- Front half of a drone's camera head, which tilts from level to straight down.
- Origin: tilt axis at mid-width; f along the view, u up, both in mm.
- Rear half: meets at f = 0. Two 1.4 × 5 screws come through it at u 6.3, 6.3 each side, heads bearing at f −1.3.
- Camera module: board 13.0 × 8.4, top edge at u 0.1, f 3.8 to 4.6. Its barrel, at u −4.3, is 7.4 wide up to f 8.9, then 6.2 wide to f 11.1. The picture's horizon must be true.
- Glossy faceplate: 1.2 thick, front at f 11.2, from u −8.95 to 10.85, up to 13.8 wide, with a moulding stub behind at u 4.0.
- Pivots: left, a fixed 5.0 round hub; right, a 5.0 square bush that turns with the head.
- Servo inside, up to f 3.1.
- Yoke cheeks 11.9 each side; ground 16.3 below the axis.
- 50,000 yearly.

A true horizon matters most. One rib runs along the upper edge of the camera board with about 0.02 mm of gap. Pressed against it while the glue sets, the board lies level. Left loose, with 0.05 mm of play round the barrel, it could roll by (0.02 + 0.05) / 6.5, about 0.6°.

The half is an ABS shell with 1.1 mm walls, injection moulded along the view. It is 22.4 mm wide at the joint, leaving 0.7 mm to each cheek. From f = 4.6 it tapers to the face, which keeps the lower front corner about 14.4 mm from the axis. The ground is 16.3 mm away, so it clears at every tilt.

The faceplate lies in a recess and stands 0.4 mm proud of the rim. The recess floor, 1.1 mm thick, has a 6.3 mm hole for the barrel and a 2.5 mm hole that swallows the plate's stub.

At the joint the left wall has half of a 5.2 mm bore, which turns on the hub. The right wall has half of a 5.0 mm square, which grips the bush. Two bosses with 4.4 mm deep pilots take the screws.

The part in CadQuery (millimetres):

```python
"""Camera front. z is f, along the view; y is u, up; +x is the drone's left."""

import math
import cadquery as cq

WALL = 1.1  # of the shell
DRAFT = 1.0
DEEP_DRAFT = 0.6  # the rib along the camera board
PILOT_D = 1.1
BOSS_D = 3.1
HEAD_HALF, HEAD_Y, HEAD_SHOULDER, FACE_Z = 11.2, (-10.6, 11.7), 4.6, 11.2
FACE_PLAN = [(3.8, -9.3, 0.8), (6.0, -6.7, 0.8), (7.3, 8.8, 0.8), (5.1, 11.2, 0.8)]
FACE_PROUD, FACE_RIM, LENS_Y, LENS_D = 0.4, 0.3, -4.3, 6.2
FACE_T = 1.2
FACE_GATE_Y, FACE_GATE_HOLE = 4.0, 2.5  # the faceplate is gated on its back, over this hole in the recess's floor
SENSOR_Y = (-8.3, 0.1)
HEAD_SCREW = (6.3, 6.3)
PIVOT_D = 5.0
SERVO_W = 6.2


def tan(degrees):
    return math.tan(math.radians(degrees))


def both(x, y):
    return [(x, y), (-x, y)]


def whole(half):
    """The corners of a symmetric outline from those of its +x half."""
    return half + [(-x, y, r) for x, y, r in half[::-1]]


def outline(corners, z=0.0, inset=0.0):
    """A closed convex wire at height z through counterclockwise corners (x, y, radius), moved inward by inset."""
    points = [cq.Vector(x, y, z) for x, y, _ in corners]
    ends = []
    for i, (point, corner) in enumerate(zip(points, corners)):
        a = (point - points[i - 1]).normalized()
        b = (points[(i + 1) % len(points)] - point).normalized()
        bend = a.getAngle(b)
        point = point + cq.Vector(-a.y - b.y, a.x + b.x, 0) * (inset / (1 + a.dot(b)))
        r = max(corner[2] - inset, 0.2)
        back = r * math.tan(bend / 2)
        middle = point + (b - a).normalized() * (r / math.cos(bend / 2) - r)
        ends.append((point - a * back, middle, point + b * back))
    edges = []
    for here, after in zip(ends, ends[1:] + ends[:1]):
        edges.append(cq.Edge.makeThreePointArc(*here))
        edges.append(cq.Edge.makeLine(here[-1], after[0]))
    return cq.Wire.assembleEdges(edges)


def head_plan():
    low, high = HEAD_Y
    return whole([(HEAD_HALF - 1.3, low, 1.5), (HEAD_HALF, low + 1.3, 1.5), (HEAD_HALF, high - 1.3, 1.5), (HEAD_HALF - 1.3, high, 1.5)])


def head_front_skin(inset):
    lean, tip = tan(DRAFT), FACE_Z - FACE_PROUD
    depth = inset * (1 + (FACE_T - FACE_PROUD) / WALL)
    share = depth / (tip - HEAD_SHOULDER)
    plan = [(x + (a - x) * share, y + (b - y) * share, r) for (x, y, r), (a, b, _) in zip(whole(FACE_PLAN), head_plan())]
    wires = [
        outline(head_plan(), -1 - inset, inset - lean),
        outline(head_plan(), HEAD_SHOULDER - 0.3 * inset, inset + HEAD_SHOULDER * lean),
        outline(plan, tip - depth, inset * 1.22 - 0.2),
    ]
    return cq.Workplane(obj=cq.Solid.makeLoft(wires, True))


def pilot(x, y, depth):
    """Pilot hole of a tapping screw that enters at z = 0, with its lead-in."""
    return (
        cq.Workplane("XZ", origin=(x, y, 0))
        .polyline([(0, -0.2), (0.75, -0.2), (0.75, 0), (PILOT_D / 2, 0.25), (PILOT_D / 2, depth), (0, depth)])
        .close()
        .revolve(360, (0, 0, 0), (0, 1, 0))
    )


def servo_cradle():
    """Rib that holds the servo; the camera module's board lies along it, which sets its horizon."""
    x0, x1, z0 = -7.5, 9.0, SERVO_W / 2 + 0.1
    length = FACE_Z - z0
    spread = 2 * length * tan(DEEP_DRAFT)
    return (
        cq.Workplane("XY", origin=((x0 + x1) / 2, SENSOR_Y[1] + 0.53, z0))
        .rect(x1 - x0, 1.0)
        .workplane(offset=length)
        .rect(x1 - x0 + spread, 1.0 + spread)
        .loft(ruled=True)
    )


def make_camera_front():
    boss = cq.Solid.makeCone(BOSS_D / 2, BOSS_D / 2 + FACE_Z * tan(DRAFT), FACE_Z)
    bosses = cq.Workplane("XY").pushPoints(both(*HEAD_SCREW)).eachpoint(boss)
    inside = servo_cradle().union(bosses)

    front = (
        head_front_skin(0)
        .cut(head_front_skin(WALL))
        .cut(cq.Workplane("XY", origin=(0, 0, -5)).box(40, 40, 5, centered=(True, True, False)))
        .union(inside.intersect(head_front_skin(WALL / 2)))
    )

    # lens, gate and the faceplate's recess
    front = front.cut(cq.Workplane("XY", origin=(0, LENS_Y, 8)).circle((LENS_D + 0.1) / 2).extrude(FACE_Z - 8))
    front = front.cut(cq.Workplane("XY", origin=(0, FACE_GATE_Y, 8)).circle(FACE_GATE_HOLE / 2).extrude(FACE_Z - 8))
    recess = outline(whole(FACE_PLAN), FACE_Z - FACE_T, FACE_RIM)
    front = front.cut(cq.Workplane(obj=cq.Solid.extrudeLinear(recess, [], cq.Vector(0, 0, FACE_T))))

    # The hub turns in the left bore; the right one holds the bush by its flats.
    front = front.cut(cq.Workplane("YZ", origin=(HEAD_HALF - 1.6, 0, 0)).circle((PIVOT_D + 0.2) / 2).extrude(2.6))
    front = front.cut(cq.Workplane("YZ", origin=(-HEAD_HALF - 1, 0, 0)).rect(PIVOT_D, PIVOT_D).extrude(2.6))

    for x, y in both(*HEAD_SCREW):
        front = front.cut(pilot(x, y, 4.4))
    return front


result = make_camera_front()
```
